Small folding scissors need their pivot. Two blades, each 1.2 mm thick, lie face to face, and both have a 3.0 mm hole. The fixed blade's outer face is countersunk at 90° to 4.7 mm across.

Measure from that outer face. It slides 0.05 mm from a handle wall, so nothing may stand out of it. Beyond the moving blade, 0.8 mm is free before a stowed screwdriver bit.

The moving blade turns through about 170° and must stay close against the fixed one, or the edges will not cut. A thumb pushes with up to 50 N, 20 mm from the pivot. Cutting 10 mm out on the other side, that puts 150 N across the joint. It is never taken apart. Sweat and rain; 500,000 a year.

Strength is easy here: a 2.9 mm shank has 6.6 mm², so 150 N gives 23 MPa. What matters is the room on both faces and a joint that closes without end play. A solid rivet, set cold, does both. It is headed from 304 stainless wire, which stays soft enough to form and does not rust.

The head is a cone, 4.7 mm across, that fills the countersink and ends flush with the fixed blade, clear of the wall. The shank runs in the 3.0 mm holes with 0.1 mm of play and spans both blades, 2.4 mm.

The tail is formed on the moving blade. At 4 mm across it laps the hole by 0.5 mm all round. At 0.6 mm high it leaves 0.2 mm to the bit. Its edge is rounded by 0.4 mm.

CAD program (FreeCAD, mm):

```python
"""Scissor rivet."""

import FreeCAD as App
import Part
from FreeCAD import Vector

SCISSOR_T = 1.2
SCISSOR_BORE, SCISSOR_HEAD_D = 3, 4.7

shank, head, grip = SCISSOR_BORE / 2 - 0.05, SCISSOR_HEAD_D / 2, 2 * SCISSOR_T

# An outline drawn in radius and z, revolved.
outline = Part.makePolygon([
    Vector(r, 0, z)
    for r, z in [
        (0, 0),
        (head, 0),
        (shank, head - shank),
        (shank, grip),
        (2, grip),
        (2, grip + 0.6),
        (0, grip + 0.6),
        (0, 0),
    ]
])
rivet = Part.Face(outline).revolve(Vector(0, 0, 0), Vector(0, 0, 1), 360)
top_edges = [e for e in rivet.Edges if e.BoundBox.ZMin > grip + 0.5]
result = rivet.makeFillet(0.4, top_edges)

Part.show(result)
```
